A robot's cast base has a connector plate at its rear, and the joint between them must keep out paper dust and splashes; 300 joints are made a year. Measured from the plate's lower edge and its vertical centreline, the plate is 210 mm wide and 145 mm high with 4 mm corners, and the window behind it spans ±87 mm and heights of 14 to 131 mm, with 10 mm corners. Six M4 screws at ±96 mm and heights of 17, 73 and 129 mm each pass a steel spacer, 8 mm in diameter and 2 mm long, which fixes the gap between the plate and the unmachined casting.

An unmachined face is uneven, so the seal has to be soft and thicker than the gap. I use 3 mm foam with closed cells, as open ones would let splashes soak through. The spacers let the screws squeeze it by a third, to 2 mm. Tightening harder only loads the steel.

The piece is one closed frame without joints. Its outside follows the plate and its window follows the casting, which gives bands of 18 mm at the sides and 14 mm above and below. The six holes are 8.2 mm, so the foam slips over the spacers but doesn't grip them. The screws go through the plate first, and carry foam and spacers while the plate is offered up. At the sides, 4.9 mm of foam remains on both sides of each hole, so the inner seal runs on unbroken.

A steel-rule die cuts outline, window and holes in one stroke. Such a die is cheap enough for 300 pieces a year.

The model, in CadQuery:

```python
"""Rear gasket, drawn before it is squeezed. y counts from the plate's vertical centreline, and z upward from the base's underside,
15 below the plate's lower edge; the plate's inner face is at x = -232."""

import cadquery as cq

REAR_X, REAR_W, REAR_Z = -232, 210, (15, 160)
REAR_H, REAR_MID = REAR_Z[1] - REAR_Z[0], sum(REAR_Z) / 2
REAR_OPENING = (2 * 87, REAR_H - 2 * 14)
FOAM_T, SPACER_D = 3, 8  # the foam is squeezed by a third, down to the steel spacers
REAR_SCREWS = [(y, z) for y in (-96, 96) for z in (32, 88, 144)]

opening = (
    cq.Workplane("YZ", origin=(REAR_X, 0, REAR_MID))
    .rect(*REAR_OPENING)
    .extrude(FOAM_T)
    .edges("|X")
    .fillet(10)
)
spacer_holes = (
    cq.Workplane("YZ", origin=(REAR_X, 0, 0))
    .pushPoints(REAR_SCREWS)
    .circle((SPACER_D + 0.2) / 2)
    .extrude(FOAM_T)
)

result = (
    cq.Workplane("YZ", origin=(REAR_X, 0, REAR_MID))
    .rect(REAR_W, REAR_H)
    .extrude(FOAM_T)
    .edges("|X")
    .fillet(4)
    .cut(spacer_holes)
    .cut(opening)
)
```
